- Base of a dispensing head's lift: it joins a horizontal guide, an upright column and the lift motor, and shifts ±5 mm in y.
- Datum: middle of the guide block's four threads, on the seat; x across, y forward, z up, in mm.
- Guide: M3 threads at (±10, ±10), beginning 1 mm below the seat and 3.5 mm deep.
- Motor: hangs below z 0, axis at (34, 0), 35 mm square. Its boss is 22 mm across and 2 mm high; M3 threads, 4.5 mm deep, lie 13 mm from the axis in x and y. Its lead screw rises through this part.
- Column: flat face at y −25, foot at z 0, two M4 screws at x ±10.5, z 5.
- The lift's guide block lands at z 10 as its lower stop, over x ±13.5, y −22 to −12.
- Load: the head can be pushed up with 40 N at x −75, y 105; the lead screw holds it down.
- A fixed sensor begins at x −16.
- 300 a year.

Guide, motor and column must stay square to each other, so one milled block of 6061-T6 carries all three. It measures 67 × 43 × 10 mm.

The column joint is the hard-worked one. A push of 40 N at y 105, held by the lead screw at y 0, tilts the column back with 40 × 105 = 4,200 N·mm. It pivots on its foot, 5 mm below the screws, so each M4 takes 4,200 / (2 × 5) = 420 N of pull, and 40 × 109 / 21 = 208 N across it. The threads are 8 mm deep, with 3 mm of aluminium above and below them.

The 10 mm thickness also puts the top face where the lift's guide block must stop. Screw heads therefore sink in 6 mm bores with 4 mm of metal under them. M3 × 8 screws then enter the guide block by 3 mm and the motor by 4 mm, short of the bottom in both.

A 22.5 mm hole clears the motor's boss and lets the lead screw through. The left edge at x −15 clears the sensor by 1 mm.

The model, in OpenSCAD:

```openscad
// Cross slide.

$fn = 96;

eps = 0.01;

PITCH_M4 = 0.7;
CORE_M4 = 3.3;
CLEAR_M3 = 3.4;
BLOCK_HOLES = [for (u = [-10, 10], v = [-10, 10]) [u, v]];
SLIDE_T = 10;
SLIDE_BACK = 25;
LIFT_SCREW = 34;
COLUMN_SCREWS = [-10.5, 10.5];
NEMA14 = [for (u = [-13, 13], v = [-13, 13]) [u, v]];

motor = [for (p = NEMA14) [LIFT_SCREW + p[0], p[1]]];

module block(x0, x1, y0, y1, z0, z1, r) {
    translate([x0, y0, z0])
        linear_extrude(z1 - z0)
            offset(r = r) offset(delta = -r)
                square([x1 - x0, y1 - y0]);
}

// Drilled along +z, from just outside the face at z = 0.
module hole(d, depth) {
    translate([0, 0, -eps])
        cylinder(d = d, h = depth + eps);
}

// Blind threads, drilled two pitches deeper.
module tapped_m4(depth) {
    hole(4, depth);
    hole(CORE_M4, depth + 2 * PITCH_M4);
}

difference() {
    block(-15, LIFT_SCREW + 18, -SLIDE_BACK, 18, 0, SLIDE_T, 2);

    for (p = concat(BLOCK_HOLES, motor))
        translate(p) {
            hole(CLEAR_M3, SLIDE_T + eps);
            translate([0, 0, 4])
                cylinder(d = 6, h = SLIDE_T);
        }

    translate([LIFT_SCREW, 0, 0])
        hole(22.5, SLIDE_T + eps);

    for (u = COLUMN_SCREWS)
        translate([u, -SLIDE_BACK, SLIDE_T / 2])
            rotate([-90, 0, 0])
                tapped_m4(8);
}
```
